The pump of a pool cleaner needs a close wall round its impeller. Heights are in mm above the tops of the four foot bosses, radii from the pump's axis.

- Impeller: Ø70, blade tips between heights 8 and 18, drawing water in from all round below and pushing it up.
- Foot bosses: Ø9, cored for 4.2 mm screws, at radius 47, on the diagonals. The floor they stand on lies at -12. It also carries 2.2 mm ribs up to -1, on the diagonals and toward -y, and two Ø7.6 bosses up to -4.5, at radius 39 on the x axis.
- A deck between heights 11 and 13.5 has a Ø79.7 hole for the wall and four Ø13.9 holes over the bosses. A slot 5 mm wide joins each of the four to the large hole and leaves room for a web. Little water may pass the deck.
- A swinging elbow, Ø72 inside, with a rim out to radius 42.6, turns above, centred by a pin at its top; its underside is at 19 and needs a ring to rest on.
- With the filter out, a 12 mm test finger must not reach the blades from the side.

20,000 a year, in pool water.

Leakage past the blade tips costs flow, so the bore is 72 mm, 1 mm clear of the impeller all round. It opens to 77 mm at its lower edge, a small bell mouth for water that turns in from the side. PP is enough, since the pump's pressure is low, and one moulding does it all.

The ring's top lies at 18.7. It carries the elbow with 0.3 mm of play, so no separate bearing is needed. Outside, the ring is about 79 mm across and nearly fills the deck's hole.

Four hollow legs, Ø13.4, stand on the bosses with the screw heads sunk inside. They end 1 mm below the ring's top, clear of the turning elbow.

For the finger, 16 teeth hang from the inlet's edge down to -7. They are 4 mm wide and stand 18° apart, which leaves gaps of about 8 mm; the legs fill the four places between. Beside the Ø7.6 bosses 0.5 mm stays free.

The teeth are so wide because their lower ends are free. With teeth 2 mm wide the gaps would be about 10 mm, and 10 mm below the ring about 4 N on each of two teeth (PP, 1300 MPa) would spread their gap to 12 mm and let the finger through. PP yields at about 30 MPa, which the root of a 4 mm tooth reaches at about 17 N; the gap has then spread to only about 9 mm.

CAD program (build123d, mm):

```python
"""Shroud."""

import math
from build123d import *

DRAFT = 0.6  # least draft of the mouldings
WALL = 2.5


def polar(centre, reach, angle):
    return (centre[0] + reach * math.cos(math.radians(angle)), centre[1] + reach * math.sin(math.radians(angle)))


FOOT_Z = 145
SHROUD_BORE, SHROUD_Z, SHROUD_LEG_R = 72, 149, 47
DIVERTER_Z = 164
CUT = Mode.SUBTRACT


def tan(angle):
    return math.tan(math.radians(angle))


def peg(d, z0, z1, mode=Mode.ADD, draft=DRAFT):
    """A round boss or pocket at the current locations: d across at z0, narrowing toward z1."""
    base, h = Plane((0, 0, z0), (1, 0, 0), (0, 0, z1 - z0)), abs(z1 - z0)
    add(Solid.make_cone(d / 2, d / 2 - h * tan(draft), h, base) if draft else Solid.make_cylinder(d / 2, h, base), mode=mode)


def hole(d, z0, z1):
    peg(d, z0, z1, CUT, 0)


def shape(points, z=0):
    """A polygon at height z; a third number rounds that corner."""
    with BuildSketch() as sketch:
        Polygon(*[p[:2] for p in points], align=None)
        for x, y, r in (p for p in points if len(p) > 2 and p[2]):
            fillet(sketch.vertices().sort_by_distance((x, y, 0))[0], r)
    return Pos(0, 0, z) * sketch.face()


def pad(x0, x1, y0, y1, z, r=0):
    return shape([(x0, y0, r), (x1, y0, r), (x1, y1, r), (x0, y1, r)], z)


def bar(x0, x1, y0, y1, z0, z1, mode=Mode.ADD, r=0, draft=DRAFT):
    """A rib, block or pocket at the current locations: its sizes hold at z0, and it narrows toward z1."""
    (x0, x1), (y0, y1), e = sorted((x0, x1)), sorted((y0, y1)), abs(z1 - z0) * tan(draft)
    foot = pad(x0, x1, y0, y1, z0, r)
    if draft:
        add(Solid.make_loft([foot.outer_wire(), pad(x0 + e, x1 - e, y0 + e, y1 - e, z1, r and r - e).outer_wire()], True), mode=mode)
    else:
        add(Solid.extrude(foot, (0, 0, z1 - z0)), mode=mode)


def slab(size, z0, z1, mode=Mode.ADD, r=0, draft=DRAFT, grow=0):
    """A bar about the current locations."""
    bar(-size[0] / 2 - grow, size[0] / 2 + grow, -size[1] / 2 - grow, size[1] / 2 + grow, z0, z1, mode, r, draft)


def turned(points, mode=Mode.ADD):
    """A section (radius, z), revolved about the current locations."""
    add(Solid.revolve(Plane.XZ * shape(points), 360, Axis.Z), mode=mode)


top, bore = DIVERTER_Z - 0.3 - FOOT_Z, SHROUD_BORE / 2
low = SHROUD_Z - FOOT_Z
with BuildPart() as shroud:
    turned([(bore + 2.5, low), (bore + 3.6, low), (bore + 3.4, top), (bore, top), (bore + 0.15, low + 3)])
    with Locations([Location(polar((0, 0), bore + 2.4, a), a) for a in range(9, 360, 18) if a % 90 != 45]):  # a comb keeps fingers and leaves out of the inlet
        slab((2.2, 4), low + 2, -7)  # wide, since their lower ends are free
    with PolarLocations(SHROUD_LEG_R, 4, 45):
        bar(-8.5, -4, -1.6, 1.6, low, top - 2)
        peg(13.4, low, top - 1)
        peg(13.4, low, 0)
        peg(8.9, top, WALL, CUT)
        hole(4.6, 0, WALL)

result = shroud.part
```
